A robot's hip roll drive swings the leg sideways; the next drive twists the thigh. This bracket hangs the second from the first. Datum: the roll axis, which runs along y (back), with z up.

Roll drive: output face at y = -29.5, looking forward. Spigot 24 x 2, six M5 on a 39 mm circle from the top, two 5 mm dowels on the same circle at 30 and 150 degrees from the top toward -x, on both legs. Its housing, 101 mm across, stays behind that face, and the bracket swings round it.

Twist drive: hangs upright on the line x = 0, y = -18, with its cap at z = -64. Cap 81 mm across, pilot 65 x 1.2, six M3 on 75.4 mm, 3 mm dowel. Two plugs, together 20 x 16 mm, stand 19 mm to one side of its axis: to -x on the left leg, to +x on the right. One M3 screw is on the plugs' side, and the dowel is 15 degrees from it on the same circle: toward the back on the left leg, toward the front on the right. A 6 mm lead comes from the roll drive's centre, down the front, to these plugs.

Two covers screw to the bracket with M2.5: one from the front at x = ±19.5, z = 0, and one from the back at x = ±7, y = 20, z = -59.5.

Design for 160 N·m of fore-and-aft bending. Make 200 a year, for both legs.

Two faces at right angles, with a lead crossing the corner between them: that corner decides the part. I mill it from 7075-T6 block.

A 9 mm upright plate takes the roll drive, and a 9 mm ring takes the twist drive's cap. The ring's top is at z = -55, which leaves 4.5 mm under the housing that it swings past.

The lead needs a 9 mm slot through the root of the upright. The plate alone would see 224 MPa there. Two ribs, 7 mm deep, stand on its front on both sides of the slot and bring that to 83 MPa. They end at z = -25, just under the lowest screw heads. There the bare plate, 57 mm wide, sees 208 MPa. The weakest place is just above, at z = -18, through the lowest screw and the dowel beside it: counterbore and dowel hole leave 43 of 56 mm, which see about 275 MPa, 55% of the alloy's yield strength.

A 61 mm wide slot in the ring gives room for the plugs on either side, and the ring has dowel holes for both legs. So the same bracket fits left and right.

The model, in FreeCAD:

```python
"""Thigh bracket."""

import math
import FreeCAD as App
import Part
from FreeCAD import Vector

THIGH_Y = -18  # the hip yaw axis runs ahead of the knee
PITCH = {2: 0.4, 2.5: 0.45, 3: 0.5, 4: 0.7, 5: 0.8, 8: 1.25}
CLEARANCE_HOLE = {2: 2.2, 2.5: 2.7, 3: 3.4, 4: 4.5, 5: 5.5}
COUNTERBORE = {2: 4.2, 2.5: 4.8, 3: 6, 4: 7.5, 5: 9}
SLIP = 0.04
DOWEL_FIT = 0.02
RUN_GAP = 0.5
SIX = range(0, 360, 60)
OUT_DOWELS = (30, 150)
REAR_DOWEL = 15

# Screws are (thread, diameter of their circle)
LARGE = dict(out=(5, 39), spigot=24, plate=7, out_plate=9, out_floor=4, out_dowel=5, dowel_circle=39)
MEDIUM = dict(rim=81, rear=(3, 75.4), cap_pilot=65, rear_dowel=3)
HIP_ROLL_FACE = -22
RING_T = 9  # plates that carry a module by its rear cap
THIGH_RING = -64  # the ring's lower face, under the joint above
X, Y, Z = Vector(1, 0, 0), Vector(0, 1, 0), Vector(0, 0, 1)


def polar(radius, degrees):
    return radius * math.cos(math.radians(degrees)), radius * math.sin(math.radians(degrees))


def oblong(a0, a1, b0, b1, r, start, end):
    """A block from start to end along z, with its upright edges rounded."""
    block = Part.makeBox(a1 - a0, b1 - b0, end - start, Vector(a0, b0, start))
    return block.makeFillet(r, [e for e in block.Edges if abs(e.Vertexes[0].Z - e.Vertexes[-1].Z) > 1e-6])


def drill(spots, way, d, depth):
    """Holes from each spot along way."""
    return [Part.makeCylinder(d / 2, depth, at, way) for at in spots]


def tap(spots, way, thread, depth):
    """Blind threads; the tap drill runs on for two pitches."""
    return drill(spots, way, thread, depth) + drill(spots, way, thread - PITCH[thread], depth + 2 * PITCH[thread])


def counterbore(spots, way, thread, floor, thickness):
    """Screw holes through a plate, from its seating face along way, with the heads sunk to floor."""
    return (drill(spots, way, CLEARANCE_HOLE[thread], thickness)
            + drill([at + way * floor for at in spots], way, COUNTERBORE[thread], thickness - floor))


def circle_of(centre, x_dir, y_dir, diameter, angles=SIX):
    spots = []
    for angle in angles:
        a, b = polar(diameter / 2, angle)
        spots.append(centre + x_dir * a + y_dir * b)
    return spots


def rear_seat(face, thickness, pilot_depth, right_dowel):
    """In a plate: the bore for the pilot on a module's cap, the screws that go through the cap, and the dowel's hole for the left and for the right side."""
    m = MEDIUM
    thread, circle = m["rear"]
    return (drill([face], Z, m["cap_pilot"] + SLIP, pilot_depth)
            + drill(circle_of(face, -X, Y, circle), Z, CLEARANCE_HOLE[thread], thickness)
            + drill(circle_of(face, -X, Y, circle, (REAR_DOWEL, right_dowel)), Z, m["rear_dowel"] + DOWEL_FIT, thickness))


def output_seat(face):
    """In a plate: the bore for the spigot of a module's output flange, its two dowels and its screws."""
    m = LARGE
    thickness = m["out_plate"]
    thread, circle = m["out"]
    return (drill([face], -Y, m["spigot"] + SLIP, thickness)
            + counterbore(circle_of(face, Z, -X, circle), -Y, thread, m["out_floor"], thickness)
            + drill(circle_of(face, Z, -X, m["dowel_circle"], OUT_DOWELS), -Y, m["out_dowel"] + DOWEL_FIT, thickness))


COVER_THREAD = 2.5
HIP_DISC_R = 26
OUTPUT_FACE = HIP_ROLL_FACE - LARGE["plate"] - RUN_GAP
THIGH_PLATE = OUTPUT_FACE - LARGE["out_plate"]

top = THIGH_RING + RING_T
ring = Part.makeCylinder(MEDIUM["rim"] / 2 + 0.5, RING_T, Vector(0, THIGH_Y, THIGH_RING))
ring = ring.cut(Part.makeBox(60, 20 - THIGH_Y - 16, RING_T, Vector(-30, THIGH_Y + 38, THIGH_RING)))

# The plate's sides run from its foot to touch the disc
touch = math.degrees(math.atan2(top + 3, 31) + math.acos(HIP_DISC_R / math.hypot(31, top + 3)))
a, b = polar(HIP_DISC_R, touch)
right, left = Vector(a, THIGH_PLATE, b), Vector(-a, THIGH_PLATE, b)
sides = Part.makePolygon([
    left,
    Vector(-31, THIGH_PLATE, top + 3),
    Vector(-31, THIGH_PLATE, top),
    Vector(31, THIGH_PLATE, top),
    Vector(31, THIGH_PLATE, top + 3),
    right,
])
crown = Part.Arc(right, Vector(0, THIGH_PLATE, HIP_DISC_R), left).toShape()
plate = Part.Face(Part.Wire(sides.Edges + [crown])).extrude(Y * LARGE["out_plate"])

# two ribs, with the cable between them
rib_y = THIGH_PLATE - 7
a, b = polar(3.5, 225)
foot = Part.Arc(Vector(29.5, rib_y, top), Vector(29.5 + a, rib_y, top + 3.5 + b), Vector(26, rib_y, top + 3.5)).toShape()
outline = Part.makePolygon([
    Vector(26, rib_y, top + 3.5),
    Vector(26, rib_y, -25),
    Vector(4.5, rib_y, -25),
    Vector(4.5, rib_y, top - 1),
    Vector(30, rib_y, top - 1),
    Vector(30, rib_y, top),
    Vector(29.5, rib_y, top),
])
rib = Part.Face(Part.Wire(outline.Edges + [foot])).extrude(Y * 7)

bracket = ring.multiFuse([plate, rib, rib.mirror(Vector(0, 0, 0), X)]).removeSplitter()

bracket = bracket.cut(output_seat(Vector(0, OUTPUT_FACE, 0)))
bracket = bracket.cut(rear_seat(Vector(0, THIGH_Y, THIGH_RING), RING_T, 2, REAR_DOWEL + 180))
bracket = bracket.cut(oblong(-30.5, 30.5, THIGH_Y - 10.5, THIGH_Y + 14, 4, THIGH_RING, top + 1))  # plugs
bracket = bracket.cut(oblong(-4.5, 4.5, THIGH_Y - 31, THIGH_Y, 4, THIGH_RING, top + 3.5))  # cable
bracket = bracket.cut(tap([Vector(x, THIGH_Y + 38, THIGH_RING + RING_T / 2) for x in (7, -7)], -Y, COVER_THREAD, 5))
bracket = bracket.cut(drill([Vector(x, THIGH_PLATE, 0) for x in (19.5, -19.5)], Y, COVER_THREAD, LARGE["out_plate"]))

result = bracket.removeSplitter()
Part.show(result)
```
